The free edge of a cabinet's left-hand glazed door is formed by this upright, which the user pulls.

Sizes run outwards from the visible edge of the glass, up from mid-height, and back from the show face.
- Hinge pin: 160 the other way, 2.5 in front of the face. A fixed upright is 59 out; leave a 3 mm gap when shut. The opening ends at ±177.5, with 2 mm gaps.
- Rail tenons, 24 long and 7.8 thick, enter from the glass edge at 133.5 to 159.5 above and below, 10 back. Behind 6 back, the rails extend 6 further out.
- Pane: 4 thick, front 6 back, edge 5.25 out, fitted from inside.
- Its retaining strip has a leg 3.8 over the barbs, 12.4 back, ending 12 out; neighbouring strips reach ±131.5.
- Handle: M4 threads 13 deep at 96 centres, 28 out; M4 x 30 screws; 200 N pull.
- Strike plate 1.5 thick on the inner face: one 2.5 x 12 screw, 14.5 out, 168.5 up.
- Volume: 1,500 yearly.

Two things shape this stile: the handle's pull and the swing past the fixed upright. It is oak, 56 x 351 x 20, sawn and routed.

The handle screws go right through 4.5 mm holes, so 200 N bears on two screw heads and not on threads in wood. With 20 mm of oak, an M4 x 30 screw reaches 10 mm into the handle's 13 mm thread.

Both outer edges are rounded to 2 mm. The rear one then swings at 217 mm from the pin, and the fixed upright is at 219.

For the glass there is a rebate 6 wide, open to the inside, behind a 6 mm lip. A groove 3.2 wide and 7 deep grips the strip's barbs, and runs past the visible glass into the mortises, with room for the neighbouring strips. The mortises are 8 wide and 25 deep, with their ends squared by a chisel. The strike's pilot, 11.5 deep, lies beyond the upper mortise, in solid wood.

The model, in CadQuery:

```python
"""Handle stile left."""

import cadquery as cq

HEIGHT = 550
CASE_W = 1095
POST = 70
UNDER = 80  # free height under the rails
LOWER_RAIL = 45
UPPER_RAIL = 30
UPRIGHT = 30
BAY_W = 455
EASE = 2
TOP_T = 40
MORTISE = 8
TENON_L = 24
REBATE = 6
FIT, SPARE = 0.2, 1  # room for glue beside a tenon or tongue, and at its tip
MEMBER, DOOR_T = 56, 20
GAP, FREE_GAP = 2, 3  # round the shut door; wider at its free edge, which swings and swells
GLASS_LIP = 6
DOOR_TENON_Y = (14, 40)
STRIP_GROOVE = 3.2
STRIP_DEPTH = 7
HANDLE_PITCH, HANDLE_HOLE = 96, 4.5  # M4 at the standard 96 mm centres
STRIKE_T = 1.5
STRIKE_PITCH = 30
STRIKE_X, STRIKE_DROP = 51, 7  # from the door's middle, and below its top
STRIKE_SCREW = (2.5, 12)
PILOT = 0.7
HANDS = (-1, 1)
CASE_H = HEIGHT - TOP_T
SILL, HEAD = UNDER + LOWER_RAIL, CASE_H - UPPER_RAIL
OPENING_H = HEAD - SILL
SPAN = CASE_W - 2 * POST
MORTISE_DEPTH = TENON_L + SPARE
DOOR_W, DOOR_H = (SPAN - BAY_W) / 2 - UPRIGHT - GAP - FREE_GAP, OPENING_H - 2 * GAP
SIGHT_X, SIGHT_Y = DOOR_W / 2 - MEMBER, DOOR_H / 2 - MEMBER
STRIP_Z = (STRIP_GROOVE - DOOR_T - MORTISE) / 2
STRIKE_Y = DOOR_H / 2 - STRIKE_DROP


def pilot(screw, through):
    """Diameter and depth of the pilot for a screw that has passed through so much."""
    return round(screw[0] * PILOT, 1), screw[1] - through + SPARE


def door_stile():
    stile = (
        cq.Workplane("XZ")
        .polyline([
            (0, 0),
            (MEMBER, 0),
            (MEMBER, -DOOR_T),
            (REBATE, -DOOR_T),
            (REBATE, -GLASS_LIP),
            (0, -GLASS_LIP),
        ])
        .close()
        .extrude(DOOR_H / 2, both=True)
    )
    mortises = (
        cq.Workplane("YZ")
        .pushPoints([(s * (SIGHT_Y + sum(DOOR_TENON_Y) / 2), -DOOR_T / 2) for s in HANDS])
        .rect(DOOR_TENON_Y[1] - DOOR_TENON_Y[0] + FIT, MORTISE)
        .extrude(MORTISE_DEPTH)
    )
    # the strip groove runs out into the mortises
    groove = (
        cq.Workplane("YZ", origin=(REBATE, 0, STRIP_Z))
        .rect(2 * (SIGHT_Y + DOOR_TENON_Y[0]), STRIP_GROOVE)
        .extrude(STRIP_DEPTH)
    )
    return stile.cut(mortises).cut(groove)


stile = door_stile().faces(">X").edges("|Y").fillet(EASE)

handle_holes = (
    cq.Workplane("XY")
    .pushPoints([(MEMBER / 2, s * HANDLE_PITCH / 2) for s in HANDS])
    .circle(HANDLE_HOLE / 2)
    .extrude(-DOOR_T)
)

diameter, depth = pilot(STRIKE_SCREW, STRIKE_T)
strike_pilot = (
    cq.Workplane("XY", origin=(STRIKE_X + STRIKE_PITCH / 2 - SIGHT_X, STRIKE_Y, -DOOR_T))
    .circle(diameter / 2)
    .extrude(depth)
)

result = stile.cut(handle_holes).cut(strike_pilot)
```
